A glass tube, 16 mm in diameter, stands upright in a machine while a clamp holds it and a robot removes its cap and fills it. We need the piece that it stands in. It also has to catch drips of acid reagent, at least 3 mL with the tube in place.

Take the deck's top face as zero. The deck is 8 mm thick and has a 24.2 mm hole for your part. The tube's underside must stand at -4 mm; its flat bottom is 14 mm across. The clamp's jaws close on the tube from +10 mm upward and centre it. The robot sets the tube down up to 2 mm off centre and may press on it with 90 N. Below the deck there is free room. No liquid may pass between your part and the deck. One per machine, 100 a year.

PVC resists the acid at room temperature and turns easily from rod, so one piece can be seat, drip cup and seal.

A 24 mm body drops through the deck. A 27 mm collar, 8 mm high, rests on top, takes the load and gives a ledge for sealant. It ends 2 mm below the jaws. Under 90 N the ledge carries about 0.8 MPa.

The bore is 20 mm, 2 mm clear of the tube all round, because the clamp does the centring. It widens to 23 mm at the mouth to catch a tube set down off centre. The tube stands at -4 mm on a post of 12 mm diameter, which sees 0.8 MPa. Set down 2 mm off centre, the tube still stands on the post, whose edge then sees about 1.9 MPa, still little for PVC.

Round the post runs a ring groove, from 12 to 20 mm diameter and 15 mm deep below the post's top. A plain 12 mm well would be easier to make, but the tube's flat 14 mm bottom would cover it all round and shut its air in. With the tube in place, only the gap round it would surely catch acid, 1.4 of the 3 mL up to the rim, and the rest could run over onto the deck.

The groove stays open beside the tube and holds 3.0 mL, with the gap 4.4 mL. 3 mL at once is still to be tested.

The model, in CadQuery:

```python
"""Catch cup, upright on the z axis; the deck's top face, the brief's zero, lies at z = 205."""

import cadquery as cq

DECK_Z = 205
TUBE_D = 16
CATCH_D, CATCH_ZS, CATCH_SEAT_Z, CATCH_GROOVE = 24, (173, 213), 201, (12, 15)  # the clamped tube stands on a post, in a cup whose ring groove stays open beside it and catches spills


def turned(*profile):
    """A solid of revolution about z, from (diameter, z) corners."""
    return (
        cq.Workplane("XZ")
        .polyline([(d / 2, z) for d, z in profile])
        .close()
        .revolve(360, (0, 0, 0), (0, 1, 0))
    )


(bottom, top), (post, deep) = CATCH_ZS, CATCH_GROOVE
cup = turned(
    (0, bottom),
    (CATCH_D, bottom),
    (CATCH_D, DECK_Z),
    (CATCH_D + 3, DECK_Z),
    (CATCH_D + 3, top),
    (TUBE_D + 7, top),
    (TUBE_D + 4, top - 1.5),
    (TUBE_D + 4, CATCH_SEAT_Z - deep),
    (post, CATCH_SEAT_Z - deep),
    (post, CATCH_SEAT_Z),
    (0, CATCH_SEAT_Z),
)

result = cup
```
